- Holds one arc electrode level, pointing at the splice, and brings current to it. The other electrode faces it from its own holder.
- Datum: splice point. Electrode axis along y, z up (mm).
- Electrode: 2 mm shank, collar 4 across and 3 long. With the collar's front at y = 18, the tip is 1 mm from the splice. Users replace it without moving the holder.
- Behind the collar: contact spring 3.6 across and 3 long, then a tag 4 wide and 0.8 thick at y = 24, z = -5 to 2. Its 2.4 mm lead leaves downward.
- Deck: earthed metal, top at z = -8, 3 thick, open for x = ±7 up to y = 28. M2 threads at x = ±14, y = 25.
- Cap from above: presses the shank down, M2 screws at x = ±14, y = 18.6.
- About 3 kV. At least 10 mm over the surface from collar to screws or inserts.
- Centred on a test fibre at assembly.
- 5,000 a year.

At 3 kV beside earthed metal the body must insulate, so it is moulded in flame-retardant PBT-GF30.

The shank lies in a 90 degree V, 8 mm long, into which the cap presses it. Behind the V a channel holds collar, spring and tag. The spring pushes the collar against the channel's front wall, and that wall sets the tip, so a new electrode needs no adjusting.

Holder and cap have separate screws. The holder's own sit in recesses, in holes 2.6 mm wide at the narrowest, so it can shift 0.3 mm to be centred and then stays put when the cap comes off. The cap's screws go into brass inserts, which begin 12.5 mm from the axis, 10.5 mm from the collar's edge.

A wall 1.8 mm thick and 4 mm high surrounds the channel at sides and rear, and the cap closes over it. The lead leaves through a chimney that ends 1 mm below the deck.

CAD program (CadQuery, mm):

```python
"""Electrode holder. It is centred on a test fibre and locked by screws of its own; the spring keeps the collar on the channel's front wall."""

from math import radians, tan
import cadquery as cq

FLANGE = 3
DECK = 98
FIBRE_Z = 106
DECK_TOP = DECK - FIBRE_Z
DECK_UNDER = DECK_TOP - FLANGE
NOSE_Y = 10
COLLAR_Y = 18
COLLAR = (4, 3)
CONTACT_SPRING = (3.6, 0.25, 3)
TERMINAL = (4, 7, 0.8)
TERMINAL_FOOT = -5
TERMINAL_Y = COLLAR_Y + COLLAR[1] + CONTACT_SPRING[2]
CHANNEL, CHANNEL_END, BARRIER, LEAD_Y = COLLAR[0] + 0.4, TERMINAL_Y + TERMINAL[2], (1.8, 4), TERMINAL_Y - 1.2
INSULATOR = 14
INSULATOR_Y = 22
INSULATOR_WALL = 2.2
CHEEK = 8
CHEEK_X = 14
CAP_SCREWS, INSULATOR_SCREWS = [[(x, y) for x in (-CHEEK_X, CHEEK_X)] for y in (18.6, 25)]
INSULATOR_SEAT = DECK_TOP + 2.5


def block(width, length, height, radius, draft=1, corners="not #Z"):
    """A round-cornered block on z = 0 that narrows by its draft; it hangs down if the height is negative."""
    solid = cq.Workplane("XY").rect(width, length).extrude(abs(height), taper=draft)
    solid = solid.edges(corners).fillet(radius)
    return solid.rotate((0, 0, 0), (1, 0, 0), 180) if height < 0 else solid


def peg(diameter, height, draft=1):
    """A round boss or core pin on z = 0 that narrows by its draft; it hangs down if the height is negative."""
    tip = diameter / 2 - abs(height) * tan(radians(draft))
    solid = cq.Solid.makeCone(diameter / 2, tip, abs(height), dir=cq.Vector(0, 0, height))
    return cq.Workplane(obj=solid)


def electrode_bed():
    """A V for the electrode's shank."""
    return (
        cq.Workplane("XZ", origin=(0, COLLAR_Y + 1, 0))
        .transformed(rotate=(0, 0, 45))
        .rect(2, 2)
        .extrude(COLLAR_Y)
    )


def barrier():
    end = CHANNEL_END + BARRIER[0]
    wall = block(CHANNEL + 2 * BARRIER[0], end - COLLAR_Y, BARRIER[1], 0.6)
    return wall.translate((0, (COLLAR_Y + end) / 2, 0))


def insulator_room():
    """The channel for collar and spring, the terminal's slot, and the seats of inserts and screws."""
    # two opposite corners of the channel are round, the other two are sharp
    channel = block(
        CHANNEL + 0.1,
        CHANNEL_END - COLLAR_Y + 0.1,
        -BARRIER[1] - CHANNEL / 2,
        0.2,
        0.5,
        corners=">(1,-1,0) or <(1,-1,0)",
    )
    room = (
        electrode_bed()
        .union(channel.translate((0, (COLLAR_Y + CHANNEL_END) / 2, BARRIER[1])))
        .union(block(CHANNEL + 0.3, 2, -BARRIER[1], 0.2).translate((0, COLLAR_Y, BARRIER[1])))
        .union(block(TERMINAL[0] + 0.3, 1.1, TERMINAL_FOOT, 0.1, 0.5).translate((0, CHANNEL_END - 0.5, 0)))
        .union(peg(2.9, DECK_UNDER - 1, 0.5).translate((0, LEAD_Y, 0)))
        .union(cq.Workplane("XY").pushPoints(CAP_SCREWS).circle(1.5).extrude(-5.5))
    )
    for x, y in INSULATOR_SCREWS:
        room = room.union(peg(5, INSULATOR_SEAT).translate((x, y, 0)))
        room = room.union(peg(2.8, DECK_TOP, 0.7).translate((x, y, 0)))
    return room


keel = CHANNEL + 2 * INSULATOR_WALL
cheek = block(CHEEK, INSULATOR, DECK_TOP, 2.5)

result = (
    block(2 * CHEEK_X, INSULATOR, -INSULATOR_WALL, 1)
    .translate((0, INSULATOR_Y, 0))
    .union(cheek.translate((-CHEEK_X, INSULATOR_Y, 0)))
    .union(cheek.translate((CHEEK_X, INSULATOR_Y, 0)))
    .union(
        block(keel, CHANNEL_END + 2 - NOSE_Y, -CHANNEL / 2 - 1.8, 2)
        .translate((0, (NOSE_Y + CHANNEL_END + 2) / 2, 0))
    )
    .union(peg(7.4, DECK_UNDER - 1).translate((0, LEAD_Y + 0.2, 0)))
    .union(barrier())
    .cut(insulator_room())
)
```
